The deck of a stone saw's table consists of boards that the blade may score. Four boards per machine lie beside round steel stops that rise and sink through the deck. Design that board; 480 a year.

- Datum: the board's centre, y along it. The table is 2,000 mm deep.
- Supports below at y ±140, ±620 and ±960; M6 threads in the outer two.
- A 32 mm stop stands 75.5 mm to one side, at y 896 or -896. The board must suit a place on either side of a stop.
- On the other side the next board's edge is 60 mm away.
- Deck surface 60 mm above the supports.
- The blade may dip 29 mm below the surface and must never meet metal.
- Stone load: 2.6 kN at one spot. The board is soaked daily.

The blade has to cut into the deck without harm, and the boards get replaced, so planed pine is enough.

The board is 108 x 60 x 1,990 mm, which leaves 6 mm to its neighbour. On the longest span, 480 mm, 2.6 kN gives 312 N m and about 4.8 MPa in a whole board. A cut 29 mm deep across it leaves 31 mm and raises this to about 18 MPa, more than the 10 MPa or so that soaked pine should carry. The slab being sawn already rests on that cut, so the saw's lower limit must be set for each blade to go no deeper than 15 mm; the 45 mm left at that depth carry about 8.6 MPa. A board that is cut deeper all the same must be cleared of stone and changed before more is laid on it.

The next board is 116 mm wide. If this one were too, only 2 mm would lie between them. Soaked pine can swell by about 5% across the grain, so each board would grow 2.9 mm towards the other; they would jam by almost 4 mm and strain their screws. A width of 108 mm leaves 6 mm, of which swelling takes 5.6 mm.

On the other side, a board of 116 mm would stand only 1.5 mm from the stop, and would clamp it when soaked. At 108 mm the gap is 5.5 mm, of which swelling takes 2.7 mm, so the edge needs no notch for the stop. Both edges are alike, and the board fits either side of a stop.

The screw holes are counterbored 40 mm deep. With a washer, an M6 head then lies about 32 mm down, below the blade's 29 mm, and 20 mm of wood remains under it.

CAD program (build123d, mm):

```python
"""Stop slat."""

from build123d import *

CLEAR = {3: 3.2, 4: 4.5, 5: 5.5, 6: 6.6, 8: 9, 10: 11, 12: 13.5, 16: 17.5, 20: 22}  # ISO 273 holes
TABLE = (3200, 2000)
TABLE_EDGE = (80, 120, 6)
EDGE_Y = (TABLE[1] - TABLE_EDGE[0]) / 2
SLAT = (108, 60)  # the next board is 116 wide, and both swell
SLAT_LONG = 1990
SLAT_SINK = 40
SLAT_BORE = 19
HANG = (Align.CENTER, Align.CENTER, Align.MAX)
ALONG_Y = Plane.XZ


def drill(d, depth, places):
    """Flat-ended holes that go in against each place's z."""
    with Locations(*places):
        Cylinder(d / 2, depth, align=HANG, mode=Mode.SUBTRACT)


def flat_bar(section, long, plane):
    with BuildPart() as piece:
        with BuildSketch(plane):
            Rectangle(*section)
        extrude(amount=long / 2, both=True)
    return piece.part


def make_slat():
    places = [(0, y, SLAT[1] / 2) for y in (-EDGE_Y, EDGE_Y)]
    with BuildPart() as slat:
        add(flat_bar(SLAT, SLAT_LONG, ALONG_Y))
        drill(CLEAR[6], SLAT[1], places)
        drill(SLAT_BORE, SLAT_SINK, places)
    return slat.part


result = make_slat()
```
